Design the gear that turns a robot's innermost wrist shaft, a plain 19.05 mm bar with a 6 × 6 × 28 key.

Its pinion has 32 teeth of module 2.5, is 20 mm wide and stands 120 mm away; the gear must halve the speed. From the pinion's front face, the key's middle is 9 mm behind and the shaft ends 36 mm behind. Two 35 × 62 × 14 ball bearings carry the gear: one 3 to 17 mm in front, inside a neighbouring wheel whose face begins 4 mm in front, and one 24 to 38 mm behind, in a plate whose face is 24 mm behind.

The long shaft cannot steady the gear. Expect 110 N m at most, reversing, about 1,600 rpm, splash oil. Build rate: 400 a year.

The shaft is slender, so the gear carries itself: a journal on each side of the teeth, both 35 mm, 14 mm long and ground. The rear one is a press fit in its bearing; the front one slides into the bearing in the neighbouring wheel at assembly.

With 64 teeth the ratio is two to one and the centre distance comes out at 120 mm. The tooth ring is 18 mm wide. Shoulders of 42 mm set it off from the bearings, 3 mm in front and 6 mm behind, so it touches neither the wheel nor the plate.

The key is the tightest spot: 110 N m at 9.5 mm radius is 11.6 kN, about 210 MPa on the 2.5 mm that stands in the hub. The keyway therefore runs right through, so the key bears over its whole straight length, and the hub is case-hardened 16MnCr5. Some 5 mm of metal remains over it at the journals.

The part in CadQuery (millimetres):

```python
"""Flange wheel. z runs forward along the shaft; the front face of the pinion's teeth lies at z = -144."""

import math
import cadquery as cq

LEAD_IN = 0.8
TIGHT = 0.02
MODULE, BACKLASH, PRESSURE = 2.5, 0.1, math.radians(20)
WHEEL_TEETH = 64
CASE_BACK = -168
FLANGE_SHAFT_D = 19.05
KEY = (6, 6, 28, 3.5)  # DIN 6885: width, height, length, depth in the shaft


def polar(radius, angle):
    return radius * math.cos(math.radians(angle)), radius * math.sin(math.radians(angle))


def tip(teeth):
    return MODULE * (teeth + 2)


def half_tooth(module, teeth, r, backlash):
    """Half the angle that an involute tooth takes at radius r."""
    pitch = module * teeth / 2
    slope = math.acos(min(1, pitch * math.cos(PRESSURE) / r))
    return (math.pi * module / 2 - backlash) / (2 * pitch) + math.tan(PRESSURE) - PRESSURE - math.tan(slope) + slope


def tooth_gap(teeth, low, high):
    """The metal that the hob takes away between two teeth."""
    radii = [MODULE * (teeth / 2 + h) for h in (-1.25, -0.9, 0.1, 1.1)]
    halves = [math.degrees(half_tooth(MODULE, teeth, r, BACKLASH)) for r in radii]
    fall = [polar(r, half) for r, half in zip(radii, halves)]
    following = [polar(r, 360 / teeth - half) for r, half in zip(radii, halves)]
    root = polar(radii[0], 180 / teeth)
    return (
        cq.Workplane("XY", origin=(0, 0, low))
        .moveTo(*fall[3])
        .threePointArc(fall[2], fall[1])
        .lineTo(*fall[0])
        .threePointArc(root, following[0])
        .lineTo(*following[1])
        .threePointArc(following[2], following[3])
        .close()
        .extrude(high - low)
    )


def keyway(d):
    """Width of a hub's keyway, and how far it reaches from the axis."""
    wide, high, _, sunk = KEY
    return wide + 0.02, round(d / 2 + high - sunk + 0.3, 1)


back, hub, rim, front = (35 + TIGHT) / 2, 42 / 2, tip(WHEEL_TEETH) / 2, 34.99 / 2
bore = (FLANGE_SHAFT_D + 0.03) / 2
low, high = -162, -144

# Outer corners are chamfered.
profile = [
    (bore + LEAD_IN, -182),
    (back - LEAD_IN, -182),
    (back, -182 + LEAD_IN),
    (back, CASE_BACK),
    (hub - LEAD_IN, CASE_BACK),
    (hub, CASE_BACK + LEAD_IN),
    (hub, low),
    (rim - LEAD_IN, low),
    (rim, low + LEAD_IN),
    (rim, high - LEAD_IN),
    (rim - LEAD_IN, high),
    (hub, high),
    (hub, -141 - LEAD_IN),
    (hub - LEAD_IN, -141),
    (front, -141),
    (front, -127 - LEAD_IN),
    (front - LEAD_IN, -127),
    (bore + LEAD_IN, -127),
    (bore, -127 - LEAD_IN),
    (bore, -182 + LEAD_IN),
]
body = cq.Workplane("XZ").polyline(profile).close().revolve(360, (0, 0, 0), (0, 1, 0))

gap = tooth_gap(WHEEL_TEETH, low - 1, high + 1).val()
gaps = (
    cq.Workplane("XY")
    .polarArray(0, 0, 360, WHEEL_TEETH)
    .eachpoint(lambda loc: gap.moved(loc))
)

wide, reach = keyway(FLANGE_SHAFT_D)
broached = cq.Workplane("XY").box(reach, wide, 600, centered=(False, True, True))

result = body.cut(gaps).cut(broached)
```
